When a vehicle's bumper is pushed back, this cam has to force a safety switch open within the first 10 mm and keep it open over the whole 50 mm of travel. It is fixed to the rear face of an upright steel wall that moves with the bumper and reaches from 48 to 124 mm above the floor; taking that face as x = 0 and rearward as positive, the fixed switch hangs above with a roller 10 mm across and 4 mm wide, its axis at x = 65 at rest and its free lower edge 115 mm above the floor, and needs 3 mm of press; slots in its bracket let it be set up to 1.75 mm higher or lower. Guide sleeves pass underneath with their tops at 88 mm; the place is open to dirt from the floor, and 800 cams a year are needed.

The switch needs a hard, simple edge, so the cam is an 8 mm S235 plate, laser-cut and welded by its front end to the moving wall. The thickness gives a 4 mm roller 2 mm to spare on each side.

The top edge is level at 118 mm, which presses the roller by the required 3 mm. That leaves nothing for errors in cutting and welding, so the switch is set in its slots against the welded cam until the level part presses it by the full 3 mm. It is 58 mm long. The roller starts at x = 65 and ends at x = 15 after full travel, so it never runs off.

A 30 degree ramp, 16 mm long, leads up to the level part. At rest the roller clears it by about 0.2 mm, and the switch is fully pressed after about 8 mm. Both corners of the ramp are rounded by 3 mm. The lower edge lies at 96 mm, 8 mm above the sleeves.

The model, in FreeCAD:

```python
"""Bumper cam, drawn lying on its side: X runs rearward from the moving wall, Y is the height above the floor, Z runs across the plate from its middle."""

import math
import FreeCAD as App
import Part
from FreeCAD import Vector

BUMPER_TRAVEL = 50
RAMP_LAND, RAMP_RUN, RAMP_ANGLE, RAMP_Z, RAMP_T = BUMPER_TRAVEL + 8, 16, 30, (96, 118), 8  # the cam that forces a bumper switch open


def make_bumper_cam():
    (low, high), end = RAMP_Z, RAMP_LAND + RAMP_RUN
    ramp_end = high - RAMP_RUN * math.tan(math.radians(RAMP_ANGLE))
    # corners (x, y, radius), with radius 0 where sharp
    corners = [(0, low, 0), (end, low, 4), (end, ramp_end, 3), (RAMP_LAND, high, 3), (0, high, 0)]
    points = [Vector(x, y, -RAMP_T / 2) for x, y, radius in corners]
    part = Part.Face(Part.makePolygon(points + points[:1])).extrude(Vector(0, 0, RAMP_T))
    for x, y, radius in corners:
        if radius:
            edges = [e for e in part.Edges if e.CenterOfMass.distanceToPoint(Vector(x, y, 0)) < 0.001]
            part = part.makeFillet(radius, edges)
    return part


result = make_bumper_cam()
Part.show(result)
```
